- Limits how far a sprung idler can be pushed back: it rides on the idler's 16 mm slide tube and meets the front face of a fixed guide.
- Datum: that guide face, on the slide's axis. The face is a ring from 16.2 to 22 mm in diameter.
- At rest the collar must stand 8 mm ahead of the face. The idler's carrier begins 15.3 mm ahead.
- The idler's wheels flank it, their backs 11 mm either side of the axis. Track pegs pass 24 mm above the slide's axis, and the top of the fixed spine lies 12 mm below it.
- It must be movable along the tube as the track wears, without removing the wheels. A key can only come from the side, through 7.5 mm holes on a 37.2 mm radius about the idler's axis, 45.3 mm ahead of the face. The wheel drums fill everything inside 35 mm.
- End load: 130 N.
- 20 a year.

Since the collar has to move with wear, it is a slit clamp ring rather than a pinned one. I mill it from aluminium flat bar and bore it 16.03 mm for the 16 mm tube.

Between the 8 mm gap and the carrier there is 7.3 mm, so the ring is 6 mm wide and keeps 1.3 mm free. Its 20 mm outside leaves 1 mm to each wheel and lands fully on the guide's face.

The key decides where the screw goes. The collar's middle is 34.3 mm behind the idler's axis. With the screw 13.5 mm above the slide's axis, it lies √(34.3² + 13.5²) = 36.9 mm from that axis: outside the drum and behind the ring of holes. Two ears, 12 mm across together and reaching 17 mm above the slide's axis, carry it under the pegs. One ear is tapped M3, the other is clear, and the slit is 1.5 mm.

At 1 kN of screw tension and a friction of 0.15, two gripping faces alone hold 300 N against the 130 N needed.

The part in CadQuery (millimetres):

```python
"""Stop collar. Slit, and drawn shut on the slide by one screw

Z runs forward along the slide's axis and Y points up. The origin is the middle of the ring, at rest 11 mm ahead of the guide's face.
"""

import math

import cadquery as cq

M3_CLEAR = 3.4
SLIDE_D = 16
STOP_D = 20
STOP_BORE = SLIDE_D + 0.03
STOP_W = 6
STOP_SLIT = 1.5
STOP_EARS_W, STOP_EARS_TOP, STOP_EARS_R, STOP_BOLT = 12, 17, 3.5, 13.5


def stop_outline():
    x = STOP_EARS_W / 2
    y = math.sqrt((STOP_D / 2) ** 2 - x**2)  # where the ears meet the ring
    return (
        cq.Workplane("XY")
        .moveTo(x, STOP_EARS_TOP)
        .lineTo(x, y)
        .threePointArc((0, -STOP_D / 2), (-x, y))
        .lineTo(-x, STOP_EARS_TOP)
        .close()
    )


collar = (
    stop_outline()
    .extrude(STOP_W / 2, both=True)
    .edges("|Z and (not >Y)")
    .fillet(STOP_EARS_R)
    .cut(cq.Workplane("XY").circle(STOP_BORE / 2).extrude(STOP_W, both=True))
    .cut(cq.Workplane("XY").box(STOP_SLIT, STOP_EARS_TOP, STOP_W, centered=(True, False, True)))
    .copyWorkplane(cq.Workplane("YZ", origin=(STOP_EARS_W / 2, STOP_BOLT, 0)))
    .cboreHole(3, M3_CLEAR, STOP_EARS_W / 2)
)

result = collar
```
